A latch lever locks a drone's folding arm, and it turns on the pin you are to design. Sizes are along the pin from the latch's middle plane.

The lever has two cheeks, from 9.5 to 12.5 mm on each side. Between them are two fixed lugs, from 2.8 to 8.8 mm on each side. All four holes are reamed to 6 mm. With the arm locked, the lever pushes 1.4 kN across the pin, shared by both sides. It swings by hand each time the arm is folded and must stay free, however firmly the pin is fastened. Both ends are open to a spanner or key.

Dirt, rain and fertiliser get in, and nobody will grease it. Dealers must be able to remove it. We use 80,000 a year.

Removable, yet never clamping the lever: that points to a shouldered bolt. The shoulder is 25.3 mm long and the lever 25 mm across. An M5 lock nut draws its washer onto the shoulder's end and always leaves 0.3 mm of end play.

The shoulder is ground to 5.96 mm and turns freely in the 6 mm holes. Each side carries 700 N from the middle of a cheek to the middle of a lug, 5.2 mm away. That is 3.6 N m, or about 175 MPa in bending. Soft stainless would be close to yielding, so I use 420, hardened to 44 HRC, which also resists wear without grease.

At this volume the bolt is cold-headed and its thread rolled. Only the shoulder is ground. The head is 10 mm across and 3.5 mm high, with a 4 mm hexagon socket. The bolt is 34.5 mm long under the head, which leaves about 2 mm showing beyond washer and nut.

The part in CadQuery (millimetres):

```python
"""Lever bolt. z = 0 is under the head, 12.5 mm from the latch's middle plane; the shank points to -z."""

import math
import cadquery as cq

PITCH = 0.8  # ISO 261 coarse

LEVER_BOLT_D = 6
LEVER_OUT = 12.5
RUNNING = 0.04  # off a pin that turns in a reamed hole
BOLT_FLOAT = 0.3  # the nut (2 N m) draws its washer onto the shoulder, and leaves the lever this end play

head, high, key = 10, 3.5, 4
d = LEVER_BOLT_D - RUNNING
grip = 2 * LEVER_OUT + BOLT_FLOAT
thread = 5
length = 34.5

neck = (thread - 0.65 * PITCH) / 2
start = grip + PITCH

# From the tip to the head
bolt_profile = [
    (0, -length),
    (neck - 0.4, -length),
    (thread / 2, thread / 2 - neck + 0.4 - length),
    (thread / 2, -start),
    (neck, -start),
    (neck, -grip),
    (d / 2, -grip),
    (d / 2, 0),
    (head / 2, 0),
    (head / 2, high - 1),
    (head / 2 - 1, high),
    (0, high),
]

bolt = cq.Workplane("XZ").polyline(bolt_profile).close().revolve(360, (0, 0), (0, 1))

hexagon = (
    cq.Workplane("XY")
    .workplane(offset=1)
    .polygon(6, key / math.cos(math.radians(30)))
    .extrude(high - 1)
)

result = bolt.cut(hexagon)
```
